This flange passes a robot joint's torque, up to 425 N m, from gear to next link. Datum: the link's face, z toward the gear.

Link side: a 114 mm pilot bore, 7 deep; ten M6 screws on 128, one of them on +x, already started, with 12 mm washers and heads 5.6 tall in all. The flange must pass over them, twist and be clamped by an open spanner from the side. An M3 lock screw points inward at +y, z −3.5.

Gear side: a ring 110 across with its face at z 14, held by sixteen M5 × 35 on 100 that thread in from z 28; a 1 mm O-ring, 84 bore, squeezed to 0.8 on that face; a 42 × 7 bearing from z 6.2 with a 0.8 washer before it; a 22 mm tube pressed in the centre.

The 150 mm housing begins at z 12. A sealing ring of 145.6 bore must run on the flange's edge. 6,000 a year, splashed.

I turn it from 6061-T6 and mill the keyholes. Ten 12.4 mm eyes let the washers through, and 6.6 mm slots run 9° round, about 10 mm, to where the screws clamp. With some 6.7 kN a screw, friction holds 10 × 6,700 × 0.15 × 0.064 = 640 N m.

The rim is 5.5 mm thick, so the heads end at z 11.1, just short of the housing. A groove in the hub, down to 110 mm diameter, gives the spanner's jaws room behind them.

That groove comes close to the sixteen gear screws. I therefore sink their heads in a ring raised by 1.5 mm on the link side, which leaves 3.6 mm of metal between their seats and the groove. A 3 mm spigot wall, 6.5 deep, centres the link and takes the lock screw; the sixteen counterbores cut into it and leave 2.5 mm there. The rim's edge steps down to a 145.6 mm land for the sealing ring.

The model, in CadQuery:

```python
"""Large output flange."""

import math
import cadquery as cq

CLEAR = {2: 2.4, 2.5: 2.7, 3: 3.4, 4: 4.5, 5: 5.5, 6: 6.6}
CAP_HEAD = {2: (3.8, 1.5), 2.5: (4.5, 2), 3: (5.5, 2.5), 4: (7, 3), 5: (8.5, 4), 6: (10, 5), 8: (13, 6)}  # head, key
HEX_HEAD = {3: (5.5, 2, 7, 0.5), 4: (7, 2.8, 9, 0.8), 6: (10, 4, 12, 1.6)}  # flats, height, washer, its thickness
KEYHOLES = 10
SPIGOT_H = 6.5
SPIGOT_WALL = 3
PILOT_PLAY = 0.06
ALIGN_Z = -3.5
ALIGN_HOLE = 3.1
link_screw, link_circle, rim, pilot, twist, spanner = 6, 128, 5.5, 114, 9, 9
SLIDE_RING, FLAT_RING = 1, 1.2
SLIDE_LAND = 1.8
SPLINE_SCREWS = 16
BEARING_W = 7
CORD = 1
CORD_SET = 0.8
BEARING_SLIP = 0.02
PRELOAD_H = 0.8
HUB_WALL = 2.3
SCREW_RING, SCREW_RING_LAND = 1.5, 1.5  # the output flange's screws are sunk in a raised ring, which leaves 3.6 mm between their seats and the spanner groove

r, nose = 75, 12
gear_z, spline_d, pitch_d = 14, 110, 81
gear_screw, spline_circle = 5, 100
shaft, axle_body = 30, 22
front_bearing = gear_z - CORD_SET - BEARING_W
bearing_d = shaft + 12
counterbore, screw_seat = CAP_HEAD[gear_screw][0] + 0.5, gear_screw - SCREW_RING  # of the output flange; the heads lie flush
groove_d = link_circle - 2 * spanner


def polar(radius, angle):
    return radius * math.cos(math.radians(angle)), radius * math.sin(math.radians(angle))


def broken(profile):
    """A profile of (r, z) corners; a third number chamfers that corner."""
    points = []
    for before, corner, after in zip(profile[-1:] + profile[:-1], profile, profile[1:] + profile[:1]):
        if len(corner) == 2:
            points.append(corner)
            continue
        for other in (before, after):
            share = corner[2] / math.dist(corner[:2], other[:2])
            points.append((corner[0] + (other[0] - corner[0]) * share, corner[1] + (other[1] - corner[1]) * share))
    return points


def spigot_profile():
    pilot_r = (pilot - PILOT_PLAY) / 2
    return [(pilot / 2 - SPIGOT_WALL, -SPIGOT_H, 0.3), (pilot_r, -SPIGOT_H, 0.6), (pilot_r, 0)]


def output_flange_profile():
    bearing, spline, axle = (bearing_d + BEARING_SLIP) / 2, spline_d / 2, axle_body / 2
    cord = pitch_d / 2 + 1.6 + CORD
    shoulder, land, ring = rim - SLIDE_LAND, r - FLAT_RING - SLIDE_RING, (spline_circle - counterbore) / 2 - SCREW_RING_LAND
    return [(axle, 0, 0.3), (ring, 0), (ring, -SCREW_RING, 0.5), (pilot / 2 - SPIGOT_WALL, -SCREW_RING), *spigot_profile(),
            (r - 0.2, 0, 0.3), (r - 0.2, shoulder, 0.2), (land, shoulder), (land, rim, 0.2),
            (spline + HUB_WALL, rim), (spline + HUB_WALL, gear_z + 2.5, 0.3), (spline, gear_z + 2.5, 0.5), (spline, gear_z), (cord, gear_z), (cord, gear_z - CORD_SET),
            (bearing, gear_z - CORD_SET, 0.5), (bearing, front_bearing - PRELOAD_H), (axle, front_bearing - PRELOAD_H)]


def keyhole():
    """An eye for the screw's head and a slot for its shank."""
    middle, half = link_circle / 2, CLEAR[link_screw] / 2
    inner, outer = middle - half, middle + half
    slot = (
        cq.Workplane("XY")
        .moveTo(inner, 0)
        .threePointArc(polar(inner, twist / 2), polar(inner, twist))
        .lineTo(*polar(outer, twist))
        .threePointArc(polar(outer, twist / 2), (outer, 0))
        .threePointArc((middle, -half), (inner, 0))
        .close()
        .extrude(rim)
    )
    eye = cq.Workplane("XY").moveTo(*polar(middle, twist)).circle((HEX_HEAD[link_screw][2] + 0.4) / 2).extrude(rim)
    return slot.union(eye)


flange = cq.Workplane("XZ").polyline(broken(output_flange_profile())).close().revolve(360, (0, 0, 0), (0, 1, 0))

# the groove in the hub that leaves the spanner's jaws room behind the screw heads
low, high = rim + HEX_HEAD[link_screw][3], nose
groove = cq.Workplane("XY", origin=(0, 0, low)).circle(link_circle / 2).circle(groove_d / 2).extrude(high - low)
flange = flange.cut(groove)

# the turning side of the connection, and the alignment hole in the spigot
key = keyhole()
for k in range(KEYHOLES):
    flange = flange.cut(key.rotate((0, 0, 0), (0, 0, 1), 360 * k / KEYHOLES))
align_hole = cq.Workplane("XZ", origin=(0, pilot / 2 + 0.2, ALIGN_Z)).circle(ALIGN_HOLE / 2).extrude(SPIGOT_WALL + 1)
flange = flange.cut(align_hole)

screw_holes = (
    cq.Workplane("XY")
    .polarArray(spline_circle / 2, 180 / SPLINE_SCREWS, 360, SPLINE_SCREWS)
    .circle(CLEAR[gear_screw] / 2)
    .extrude(gear_z)
)
head_holes = (
    cq.Workplane("XY", origin=(0, 0, -SPIGOT_H))
    .polarArray(spline_circle / 2, 180 / SPLINE_SCREWS, 360, SPLINE_SCREWS)
    .circle(counterbore / 2)
    .extrude(screw_seat + SPIGOT_H)
)
result = flange.cut(screw_holes).cut(head_holes)
```
